Each 16 A, 230 V circuit of a trunking distribution board leaves through a three-pole socket housing, set in a 2 mm end plate's window, 32.4 mm wide from 6.2 mm below the contact row to 8.1 mm above it. Inward from the plate's outer face, upright fork contacts, 4 × 1 mm at 10 mm pitch, begin at 4 mm, and their clamps, 8.5 × 7.7 mm, fill 17 to 31.5 mm, loaded from behind and shut in by a snap-in back, whose three plugs, 9.2 × 7.9 mm, fill 31.5 to 35.5 mm; a latch 13.4 mm wide lies 5 mm above the row on two legs 14.6 mm in, and lifts 1 mm. The lead's shroud, 28.6 × 8.9 mm at the plate and tapering by 0.5° a side, reaches 11.5 mm in with 6.7 mm bores, 3.3 mm keyways on top and blades of 4.2 × 1 mm along the row, and pushes with up to 100 N; neighbours leave 36 mm of width, but 32 mm beyond 15.7 mm in; 30,000 yearly.

The live forks must be out of reach, yet open to flat blades, and the housing must stand a 100 N push. Injection moulding suits 30,000 a year of such a shape. The PA6 is flame-retardant and has no glass, so that the two snap arms can bend: 1.5 mm thick at the root, 14.2 mm free and pressed in by 0.8 mm, they strain by 1.5 × 1.5 × 0.8/14.2² = 0.9% as they snap home. On the way in, the window's edge bears nearer the root: 0.3 mm at 6.2 mm gives 1.5 × 1.5 × 0.3/6.2² = 1.8%, which PA6 without glass also bears.

Round each fork stands a free tower, 6.4 mm at its root, which enters the lead's bore. Two ribs on top form its key. The forks begin 5.5 mm behind the tower's tip, and the blade's slot is only 4.6 × 1.5 mm, too small for a finger. At least 0.6 mm of wall remains at the slot's corners.

A 34.5 × 16.6 mm flange takes the push. It overlaps the plate by about 107 mm², which gives 100/107 = 0.9 MPa.

CAD program (CadQuery, mm):

```python
"""Outlet body. A finger-proof tower with two key ribs stands free round each socket, over a floor; live metal ends 5.5 behind its face."""

import cadquery as cq

SIDES = (1, -1)
DRAFT = 0.5
PLAY = 0.05  # round a part in its moulded pocket
RIB_T = 1.2
EJECTOR_DEPTH = 0.1
END_T = 2
OUTLET_PITCH = 38.5
CONTACT_PITCH = 10
BLOCK_T = 10
BLOCK_RIM = 0.3
OUTLET_L = 35.5
BACK_L, ARM_ROOT, CHAMBER_L, BLOCK_L, LATCH_START, SEAT_L = 4, 12, 18.5, 19.2, 20.9, 23.8  # from the rear face
BACK_WINDOW, PROBE_WINDOW = (1.2, 2.6), (16.6, 18.4)  # from the rear face
OUTLET_SEAMS, BLOCK_SEAM_W = (6.3, 11.5), 0.3  # of the tool's inserts, from the rear face
BLOCK_R = 0.3
TOWER_D, KEY_W, KEY_Z, KEY_RIB, MATING_PLAY, SHROUD_WALL, SHROUD_R, WEB_Z = 6.4, 3, 3.5, 0.8, 0.15, 0.95, 3, 2.4
FLANGE_T, FLANGE_RIM, FLANGE_Z, RELEASE_HOLE = 2, 2.25, (-7.7, 8.9), (1.3, 2.6)
CUTOUT_RIM = 1.2
CUTOUT_Z = (-6.2, 8.1)
ARM_BARB = 0.8
SNAP_T, ARM_Z, FLANK_Z, STRUT_INSET, STRUT_Z = 1.4, 1.8, 0.6, 2.4, 5.6
LATCH_W = 13.4
LATCH_Z = (BLOCK_T / 2, 6.8)
LATCH_TAB = (0.9, 8)
LATCH_LIFT = 1
LATCH_LEG = (1.4, 1.5)
LATCH_BARB = 0.55
CHAMBER_W, CHAMBER_Z, BACK_PLUG_W, BACK_PLATE_T = 8.8, 4, 9.2, 0.8
OPENING_W = 3
BLADE_T = 1
BLADE_W = 4.2
SOCKET_W = 4
SOCKET_SETBACK = 4


def about(middle, width):
    return middle - width / 2, middle + width / 2


def mid(span):
    return (span[0] + span[1]) / 2


def across(x, z=0):
    """A workplane across the part at x, its own x along the row of poles."""
    return cq.Workplane("YZ", origin=(x, 0, z))


places = [-CONTACT_PITCH, 0, CONTACT_PITCH]
half, top, catch = 3 * CONTACT_PITCH / 2, BLOCK_T / 2, -END_T - PLAY
root, neck, rim = ARM_ROOT - OUTLET_L, BLOCK_L - OUTLET_L, half + BLOCK_RIM
strut, edge, tip = about(half - STRUT_INSET, RIB_T), half + CUTOUT_RIM - 0.1, half + CUTOUT_RIM + ARM_BARB
crest = FLANGE_T - 0.5

# Flange
body = (
    across(0, mid(FLANGE_Z))
    .rect(2 * (half + FLANGE_RIM), FLANGE_Z[1] - FLANGE_Z[0])
    .extrude(FLANGE_T)
    .edges("|X")
    .fillet(1.5)
)

# Contact block, tied to the flange by two struts and two flanks
block = cq.Sketch().rect(BLOCK_L, 2 * rim).vertices("<X").fillet(BLOCK_R)
for face, strut_z, window in ((-top, -STRUT_Z, CUTOUT_Z[0] + 0.1), (top, STRUT_Z, CUTOUT_Z[1] - 0.1)):
    body = body.union(
        cq.Workplane("XY", origin=(BLOCK_L / 2 - OUTLET_L, 0, 0)).placeSketch(block).extrude(face, taper=DRAFT)
    )
    for start, height in ((neck - 1, strut_z), (-END_T, window)):
        body = body.union(
            cq.Workplane("XY")
            .pushPoints([(start, side * mid(strut)) for side in SIDES])
            .rect(1 - start, RIB_T, centered=(False, True))
            .extrude(height, taper=DRAFT)
        )

flank = (
    cq.Workplane("XY", origin=(0, 0, FLANK_Z))
    .polyline([(root, half - 0.8), (1, half - 0.8), (1, edge), (-5, edge), (root, half + 0.2)])
    .close()
    .extrude(-top - FLANK_Z, taper=DRAFT)
)
body = body.union(flank).union(flank.mirror("XZ"))

# Over each flank an arm springs out behind the end plate
arm = (
    cq.Workplane("XY", origin=(0, 0, ARM_Z))
    .polyline([(root, half + 0.2 - SNAP_T), (catch, tip - SNAP_T), (catch, tip), (-5, tip), (root, half + 0.2)])
    .close()
    .extrude(top - ARM_Z)
)
body = body.union(arm).union(arm.mirror("XZ"))

relief = (
    cq.Workplane("XY", origin=(0, 0, top))
    .polyline([(root, strut[1]), (neck, strut[1]), (neck, strut[1] + 1.2), (root, strut[1] + 0.5)])
    .close()
    .extrude(-0.4)
)
body = body.cut(relief).cut(relief.mirror("XZ"))

# Floor
body = body.union(
    cq.Workplane("XY", origin=(neck - 1, 0, 0))
    .rect(2 - neck, 3 * CONTACT_PITCH, centered=(False, True))
    .extrude(-STRUT_Z, taper=DRAFT)
)

# The section that the shroud of an outgoing plug takes
grow = MATING_PLAY + SHROUD_WALL
reach = TOWER_D / 2 + grow + PLAY
plug_room = cq.Sketch().rect(2 * (CONTACT_PITCH + reach), KEY_Z + grow + reach).vertices(">Y").fillet(SHROUD_R)
body = body.cut(
    across(FLANGE_T, mid((-reach, KEY_Z + grow))).placeSketch(plug_room).extrude(neck - 0.1 - FLANGE_T, taper=DRAFT)
)

# Towers and their key ribs
body = body.union(
    across(neck - 0.1)
    .pushPoints([(y, 0) for y in places])
    .circle(TOWER_D / 2)
    .extrude(crest - neck + 0.1, taper=DRAFT)
)
body = body.union(
    across(neck - 0.1)
    .pushPoints([(rib, WEB_Z - 0.5) for y in places for rib in about(y, KEY_W - KEY_RIB)])
    .rect(KEY_RIB + 0.15, KEY_Z - WEB_Z + 0.5, centered=(True, False))
    .extrude(crest - 1 - neck + 0.1, taper=DRAFT)
)

# Two posts between the poles for the latch's legs, and a stop behind its tab
seat, stop = SEAT_L - OUTLET_L, LATCH_START - LATCH_TAB[0] - PLAY - OUTLET_L
for side in SIDES:
    body = body.union(
        cq.Workplane("XY")
        .pushPoints([(neck - 1, y) for y in about(0, CONTACT_PITCH)])
        .rect(seat - neck + 1, LATCH_LEG[1] + 1.9, centered=(False, True))
        .extrude(side * top, taper=DRAFT)
    )
body = body.union(
    cq.Workplane("XY", origin=(neck - 1, 0, 0)).box(
        seat - 0.2 - neck + 1, 2 * CONTACT_PITCH, 2 * WEB_Z, centered=(False, True, True)
    )
)
body = body.union(
    cq.Workplane("XY", origin=(neck - 0.5, 0, 0))
    .rect(stop - neck + 0.5, LATCH_TAB[1], centered=(False, True))
    .extrude(top + 0.8, taper=DRAFT)
)

# Chambers, one a pole. Their walls run back between the plugs of the back: 7.4 of air and 8 of creepage lie between the poles.
plug_w = BACK_PLUG_W + 2 * PLAY
poles = [(y, 0) for y in places]
body = body.cut(across(-OUTLET_L).rect(2 * CONTACT_PITCH + plug_w, 2 * CHAMBER_Z).extrude(BACK_PLATE_T))
body = body.cut(across(-OUTLET_L).pushPoints(poles).rect(plug_w, 2 * CHAMBER_Z).extrude(BACK_L))
body = body.cut(
    across(BACK_L - OUTLET_L)
    .pushPoints(poles)
    .rect(CHAMBER_W, 2 * CHAMBER_Z)
    .extrude(CHAMBER_L - BACK_L, taper=DRAFT)
)

# Windows for the back's barbs and for a test probe
for start, end in (BACK_WINDOW, PROBE_WINDOW):
    body = body.cut(
        cq.Workplane("XY", origin=(0, 0, top))
        .pushPoints([(start - OUTLET_L, y) for y in places])
        .rect(end - start, OPENING_W, centered=(False, True))
        .extrude(CHAMBER_Z - 0.5 - top)
    )

# Leg slots, longer below, which leaves a ledge for the barbs of the latch's legs
slot_end = LATCH_START + LATCH_LEG[0] + 0.1 - OUTLET_L
for side, ledge in zip(SIDES, (0, LATCH_BARB + PLAY)):
    body = body.cut(
        cq.Workplane("XY", origin=(0, 0, side * STRUT_Z))
        .pushPoints([(neck, y) for y in about(0, CONTACT_PITCH)])
        .rect(slot_end + ledge - neck, LATCH_LEG[1] + 0.2, centered=(False, True))
        .extrude(-side * STRUT_Z, taper=DRAFT)
    )

# Openings in the flange, for the latch and to release the arms
body = body.cut(
    across(0, LATCH_Z[0] - 0.6)
    .rect(LATCH_W + 0.2, LATCH_Z[1] + LATCH_LIFT - LATCH_Z[0] + 0.6, centered=(True, False))
    .extrude(FLANGE_T)
)
body = body.cut(
    across(0, mid((ARM_Z, top)))
    .pushPoints([(side * (half + RELEASE_HOLE[0] / 2), 0) for side in SIDES])
    .rect(*RELEASE_HOLE)
    .extrude(FLANGE_T)
)

# Sockets
body = body.cut(
    across(neck - 1)
    .pushPoints(poles)
    .rect(BLADE_T + 0.5, SOCKET_W + 0.6)
    .extrude(0.2 - SOCKET_SETBACK - neck + 1, taper=DRAFT)
)

# Where the plug's blades, which lie along the row, enter the sockets
body = body.cut(
    across(FLANGE_T)
    .pushPoints(poles)
    .rect(BLADE_W + 0.4, BLADE_T + 0.5)
    .extrude(-12 - FLANGE_T, taper=DRAFT)
)

# Seams of the tool's inserts
body = body.cut(
    cq.Workplane("XY", origin=(0, 0, top))
    .pushPoints([(x - OUTLET_L, 0) for x in OUTLET_SEAMS])
    .rect(BLOCK_SEAM_W, OUTLET_PITCH)
    .extrude(-EJECTOR_DEPTH)
)

result = body
```
